A wide, shallow plywood drawer has three bays side by side, with open channels between them. Only the floor's front strip and this front join the bays.

Datum: the drawer's centre line, and its floor's underside (mm). All sheets are 3 thick.
- Floor: height 0 to 3, notches 50 long in its front edge at 0 and ±151.5.
- Sides: inner faces ±196.5, outer faces ±199.5; each has a notch 15 high in its front end, centred at 19.25.
- Four dividers, centred ±63 and ±72, are glued square against the inner face.

The opening is 401 wide and 37 high, and a deck covers it. The drawer has no other handle. It carries 10 N, is pulled right out with up to 10 N, and skews if drawn from one end only. One per cabinet, 3,000 a year.

This panel is both handle and backbone, so it stays in one piece across all three bays: 3 mm plywood, laser-cut. Three 50 mm tabs enter the floor and a 15 mm finger enters each side, which locates the panel and gives the glue more area to carry the pull.

The top is at 35.5 mm, 1.5 mm under the deck. Nothing may stick up, so the grips are notches in the top edge, 44 mm wide and 12 deep with 8 mm corner radii. They leave 20.5 mm of panel below them.

There are two notches, centred 102 mm either side of the middle, so that two hands can draw the drawer square. One central notch would fall in the middle bay and give no control of skew. Both notches lie clear of the dividers. A user who pulls on only one can still make the drawer stick.

The model, in CadQuery:

```python
"""Base drawer front."""

import cadquery as cq

T = 3  # plywood
DRAWER_PLAY = 1  # each side
LENGTH = 407
FAR_Y = LENGTH - T
BASE = dict(length=FAR_Y - T - 2 * DRAWER_PLAY, height=35.5, finger=15, tab=50, tabs=(-151.5, 0, 151.5))
BASE_NOTCH, BASE_NOTCH_AT = (44, 12, 8), (-102, 102)  # width, depth, radius


def tabs(centres, length, *faces, upright=False, deep=T):
    """A row of tabs through each mating sheet, which lies from a face to that face + deep."""
    points = [(f + deep / 2, c) if upright else (c, f + deep / 2) for c in centres for f in faces]
    size = (deep, length) if upright else (length, deep)
    return cq.Workplane("XY").pushPoints(points).rect(*size).extrude(T)


def recess(at, width, depth, radius):
    """Round-cornered finger recesses in an edge."""
    return cq.Workplane("XY").pushPoints(at).rect(width, 2 * depth).extrude(T).edges("|Z").fillet(radius)


def side_faces(box):
    return -box["length"] / 2, box["length"] / 2 - T


box = BASE

result = (
    cq.Workplane("XY", origin=(0, T, 0))
    .box(box["length"] - 2 * T, box["height"] - T, T, centered=(True, False, False))
    .union(tabs([(T + box["height"]) / 2], box["finger"], *side_faces(box), upright=True))
    .union(tabs(box["tabs"], box["tab"], 0))
    .cut(recess([(u, box["height"]) for u in BASE_NOTCH_AT], *BASE_NOTCH))
)
```
